A ring is needed to keep grease in and fine chips out where a 16 x 5 right-hand ball screw leaves its nut, turning at up to 2,500 rpm in coolant mist at 10 to 60 °C. Measured from the nut's end face, the cap that holds it has a pocket 21 mm across and 1.7 mm deep, then an opening that narrows to 18.3 mm at its outer face, 5.8 mm up, and at 180° a notch 2.5 mm wide that reaches a radius of 12 mm. The screw has a 16 mm crest, a root of about 13.4 mm and grooves of 1.65 mm radius on a 16.6 mm circle, with a crest centred 4.42 mm up at 0°; two rings go in each nut, 10,000 a year.

Sealing a thread takes a lip of the thread's own section, soft enough to follow it, so the ring is moulded in polyurethane. Only one lip touches, 0.8 mm thick at the outer end and 0.1 mm tight on the crest. The rest of the bore is 16.3 mm and clears the screw, which keeps the drag down. The lip's edge follows the helix, so the soft ring is stripped off its core.

The flange is 20.9 mm across and 1.5 mm thick, with a rim bead 0.5 mm wide and 2 mm high. The pocket squeezes only this bead, by 0.3 mm or 15%. A 2.4 mm tab in the notch keeps the lip in step with the thread. A slit in the outer face, 0.5 mm wide and 0.4 mm deep, gives the lip a scraping edge.

The part in CadQuery (millimetres):

```python
"""Wiper. A ring that clears the screw, with one thin lip of the screw's own section; a slit in its face makes a scraping edge."""

import cadquery as cq

SCREW_D, LEAD = 16, 5
BALL_CIRCLE = 16.6
CIRCUITS = 3
STAGGER = 360 / CIRCUITS  # the nut's ball circuits are spread evenly round its axis; with its length, they set the thread's place at the ring
CIRCUIT_STEP = LEAD * (1 + STAGGER / 360)
BODY_L = 24.5
END = BODY_L / 2
CAP_H = 5.8
LIP_BORE, NECK_D, SLIT_W, SLIT_AT = 13.2, 17.9, 0.5, -20
LIP_T, LIP_GRIP, RIB_R = 0.8, 0.1, 1.7  # only this lip touches the screw's crest and groove
WIPER_BORE, SLIT_DEPTH = 16.3, 0.4
WIPER_D = 20.9
WIPER_T = 1.5
BEAD_W = 0.5
BEAD_H = 2
TAB_W, TAB_OUT = 2.4, 0.8


def one_turn(section):
    """A section in the XZ plane, swept through one lead."""
    helix = cq.Wire.makeHelix(LEAD, LEAD, BALL_CIRCLE / 2)
    return cq.Workplane("XZ").placeSketch(section).sweep(helix, isFrenet=True, combine=False)


ridge = (
    cq.Sketch()
    .push([(SCREW_D / 2 - LIP_GRIP - RIB_R / 2, CIRCUIT_STEP - END)])
    .rect(RIB_R, LEAD - RIB_R / 2)
    .reset()
    .push([(BALL_CIRCLE / 2, CIRCUIT_STEP - END + side * LEAD / 2) for side in (-1, 1)])
    .circle(RIB_R, mode="s")
    .reset()
)
thread, rim, lip = one_turn(ridge), WIPER_D / 2, CAP_H - LIP_T

wiper = (
    cq.Workplane("XZ")
    .polyline([
        (WIPER_BORE / 2, 0), (rim, 0), (rim, BEAD_H), (rim - BEAD_W, BEAD_H), (rim - BEAD_W, WIPER_T), (NECK_D / 2, WIPER_T),
        (NECK_D / 2, CAP_H), (LIP_BORE / 2, CAP_H), (LIP_BORE / 2, lip), (WIPER_BORE / 2, lip),
    ])
    .close()
    .revolve(360, (0, 0, 0), (0, 1, 0))
)
for k in (1, 2):
    wiper = wiper.cut(thread.translate((0, 0, k * LEAD)))

tab = cq.Workplane("XY").box(2 * TAB_OUT, TAB_W, WIPER_T).translate((-rim, 0, WIPER_T / 2))
slit = (
    cq.Workplane("XY")
    .box(rim, SLIT_W, SLIT_DEPTH)
    .translate((rim, 0, CAP_H - SLIT_DEPTH / 2))
    .rotate((0, 0, 0), (0, 0, 1), SLIT_AT)
)

result = wiper.union(tab).cut(slit)
```
